Design the body that guides filament out of a two-wheel feeder and backs its grip spring. Datum: motor axis, z = 0 on the 2 mm plate beneath.

- Motor threads: M3, 5 mm deep, on a 31 mm square, starting at z = -2. Three take M3 × 10 screws; the one at (15.5, -15.5) must end flush, as a lever sweeps over it. The motor's 22 mm pilot rises to z = 0.
- At (15.5, 15.5) an M3 × 25 screw clamps a 15 mm sleeve with an 8 mm foot onto your part.
- Wheels: centres (0, 0) and (0.5, 8.5). Bodies 7.8 mm across; 9.5 mm teeth below z = 10.5. A set screw turns at z = 12.5.
- Filament: 1.75 mm, leaves towards -x at y = 4.4, z = 17, into an M6 fitting with a 7 mm stud. It pulls 99 N. Guide it close to the wheels, even when it arrives 0.9 mm off towards +y.
- Spring: 9.7 mm across, along x at y = -15.5, z = 9.5, adjusted by an M4 × 10 screw. It closes up at 92 N and is then the lever's stop: a hand squeezes with up to 150 N, 50 mm from the lever's pivot, and the spring stands 31 mm from it.

Visible red, wear-resistant. 30,000 yearly.

One rigid piece has to hold the outlet, spring and pivot in line, and keep a red colour under handling. I mill it from 6061-T6 and anodise it red. Two set-ups do the milling, and a jig places the cross holes.

The floor is 42 mm square and 4 mm thick, which leaves each screw 4 mm of thread in the motor. One hole is countersunk for the lever to pass.

The spring wall is 5 mm thick, giving the M4 screw seven turns. A full squeeze on the closed spring puts 150 × 50 / 31, about 240 N, on it. At that load, 5.5 mm above the floor, an 11 mm strip of it sees about 29 MPa, far below the alloy's yield of some 275 MPa.

The outlet block rises to 22.5 mm around the M6 thread. Its 90° nose reaches between the wheels, 0.34 and 0.49 mm clear of them, with a 2.2 mm bore to the tip. A slanted 2 mm hole leads in filament that arrives off line. A 12 mm wide slot, milled from below to z = 14.5, lets the teeth and set screw turn under the nose.

The model, in FreeCAD:

```python
"""Base."""

import FreeCAD as App
import Part
from FreeCAD import Vector
from math import cos, radians, sin, tan

M4 = 4
M6 = 6
M6_PITCH = 1
M3_CLEAR = 3.4
PLAY, EDGE, BREAK = 0.05, 0.3, 0.2
BOLT_SQUARE = 31
PILOT_D = 22
BOLT = BOLT_SQUARE / 2
BASE_W, BASE_R, FLOOR_T = 42, 4, 4
WALL_BACK, WALL_FRONT, WALL_H, WALL_R, SLOPE_L, SLOPE_H = -11, -6, 14, 4.5, 7.3, 4.7
BLOCK_W, BLOCK_H, BLOCK_R, BLOCK_STEP = 13.4, 22.5, 1, 0.2
NOSE_TIP, BEVEL_W, BEVEL_ANGLE = -1.6, 1, 30
FEED_Y, FEED_Z, SPRING_Y, SPRING_Z = 4.4, 17, -BOLT, 9.5
OPENING_D, OPENING_H = PILOT_D + EDGE, 4.2  # passes the NEMA 17 pilot
RELIEF_W, RELIEF_Y, NOSE_Z = 12, 5, 14.5  # milled up through the opening: the spur teeth and the set screw pass under the nose
FEED_D, PORT_DEPTH, PORT_CORE, FUNNEL_L = 2.2, 10, M6 - M6_PITCH, 1.5  # M6 port for a PC4-M6 fitting
RAMP_D, RAMP_X, RAMP_ANGLE = 2, -4.8, 35  # leads in filament that arrives off line towards +y
SINK_D = 6.9


def rounded(corners):
    """The face within the corners (x, y, radius)."""
    points = [Vector(x, y, 0) for x, y, _ in corners]
    bends = []
    for i, (_, _, r) in enumerate(corners):
        point = points[i]
        if not r:
            bends.append([point])
            continue
        before = (points[i - 1] - point).normalize()
        after = (points[(i + 1) % len(points)] - point).normalize()
        half = before.getAngle(after) / 2
        middle = (before + after).normalize()
        bends.append([
            point + before * (r / tan(half)),
            point + middle * (r / sin(half) - r),
            point + after * (r / tan(half)),
        ])
    edges = []
    for i, bend in enumerate(bends):
        if len(bend) == 3:
            edges.append(Part.Arc(*bend).toShape())
        edges.append(Part.LineSegment(bend[-1], bends[(i + 1) % len(bends)][0]).toShape())
    return Part.Face(Part.Wire(edges))


SIDE, BLOCK_NEAR, BLOCK_FAR, NOSE_L = BASE_W / 2, FEED_Y - BLOCK_W / 2, FEED_Y + BLOCK_W / 2, NOSE_TIP - WALL_FRONT
STEP_NEAR, STEP_FAR = BLOCK_NEAR - BLOCK_STEP, BLOCK_FAR + BLOCK_STEP
WALL_CORNERS = [
    (WALL_BACK, SIDE, 0), (WALL_BACK, STEP_FAR, WALL_R), (-SIDE, STEP_FAR, BLOCK_R),
    (-SIDE, STEP_NEAR, BLOCK_R), (WALL_BACK, STEP_NEAR, WALL_R), (WALL_BACK, -SIDE, 0), (WALL_FRONT, -SIDE, 0),
    (WALL_FRONT, FEED_Y - NOSE_L, WALL_R), (NOSE_TIP, FEED_Y, 0), (WALL_FRONT, FEED_Y + NOSE_L, WALL_R), (WALL_FRONT, SIDE, 0)]
WALL_PLAN = rounded(WALL_CORNERS)
WALL_END = rounded([
    (SIDE, 0, 0), (SIDE, WALL_H - SLOPE_H, 0), (SIDE - SLOPE_L, WALL_H, 0), (BLOCK_FAR, WALL_H, BLOCK_R), (BLOCK_FAR, BLOCK_H, BLOCK_R),
    (BLOCK_NEAR, BLOCK_H, BLOCK_R), (BLOCK_NEAR, WALL_H, BLOCK_R), (SLOPE_L - SIDE, WALL_H, 0), (-SIDE, WALL_H - SLOPE_H, 0), (-SIDE, 0, 0)])


def port():
    """A fitting's thread, which funnels into the filament bore."""
    profile = Part.makePolygon([
        Vector(0, 0, 0),
        Vector(0, M6 / 2, 0),
        Vector(PORT_DEPTH, M6 / 2, 0),
        Vector(PORT_DEPTH, PORT_CORE / 2, 0),
        Vector(PORT_DEPTH + FUNNEL_L * (1 - FEED_D / PORT_CORE), FEED_D / 2, 0),
        Vector(SIDE, FEED_D / 2, 0),
        Vector(SIDE, 0, 0),
        Vector(0, 0, 0),
    ])
    solid = Part.Face(profile).revolve(Vector(0, 0, 0), Vector(1, 0, 0), 360)
    return solid.translated(Vector(-SIDE, FEED_Y, FEED_Z))


wall = WALL_PLAN.extrude(Vector(0, 0, BLOCK_H))
front = [
    e for e in wall.Edges
    if e.CenterOfMass.z > BLOCK_H - PLAY and e.CenterOfMass.x > WALL_FRONT - PLAY
]
wall = wall.makeChamfer(BEVEL_W / tan(radians(BEVEL_ANGLE)), BEVEL_W, front)
end = WALL_END.extrude(Vector(0, 0, BASE_W))
end.Placement = App.Placement(Vector(-BASE_W, 0, 0), App.Rotation(Vector(1, 1, 1), 120))  # x to y, y to z
wall = wall.common(end)

floor = rounded([
    (SIDE, SIDE, BASE_R), (-SIDE, SIDE, BASE_R), (-SIDE, -SIDE, BASE_R), (SIDE, -SIDE, BASE_R),
]).extrude(Vector(0, 0, FLOOR_T))
floor = floor.makeChamfer(BREAK, [e for e in floor.Edges if e.CenterOfMass.z > FLOOR_T - PLAY])

opening = Part.makeCylinder(OPENING_D / 2, OPENING_H)
relief_r = RELIEF_W / 2
relief = Part.Face(Part.Wire([
    Part.Arc(Vector(-relief_r, 0, 0), Vector(0, -relief_r, 0), Vector(relief_r, 0, 0)).toShape(),
    Part.LineSegment(Vector(relief_r, 0, 0), Vector(relief_r, RELIEF_Y, 0)).toShape(),
    Part.Arc(Vector(relief_r, RELIEF_Y, 0), Vector(0, RELIEF_Y + relief_r, 0), Vector(-relief_r, RELIEF_Y, 0)).toShape(),
    Part.LineSegment(Vector(-relief_r, RELIEF_Y, 0), Vector(-relief_r, 0, 0)).toShape(),
])).extrude(Vector(0, 0, NOSE_Z))
ramp = Part.makeCylinder(
    RAMP_D / 2,
    NOSE_L,
    Vector(RAMP_X, FEED_Y, FEED_Z),
    Vector(cos(radians(RAMP_ANGLE)), sin(radians(RAMP_ANGLE)), 0),
)
spring = Part.makeCylinder(
    M4 / 2, WALL_FRONT - WALL_BACK, Vector(WALL_BACK, SPRING_Y, SPRING_Z), Vector(1, 0, 0)
)

base = wall.fuse(floor).removeSplitter().cut(opening).cut(relief)
for x in (-BOLT, BOLT):  # NEMA 17
    for y in (-BOLT, BOLT):
        base = base.cut(Part.makeCylinder(M3_CLEAR / 2, FLOOR_T, Vector(x, y, 0)))
sink = Part.makeCone(SINK_D / 2, 0, SINK_D / 2, Vector(BOLT, -BOLT, FLOOR_T), Vector(0, 0, -1))
base = base.cut(sink).cut(port()).cut(ramp).cut(spring).removeSplitter()

result = base
Part.show(result)
```
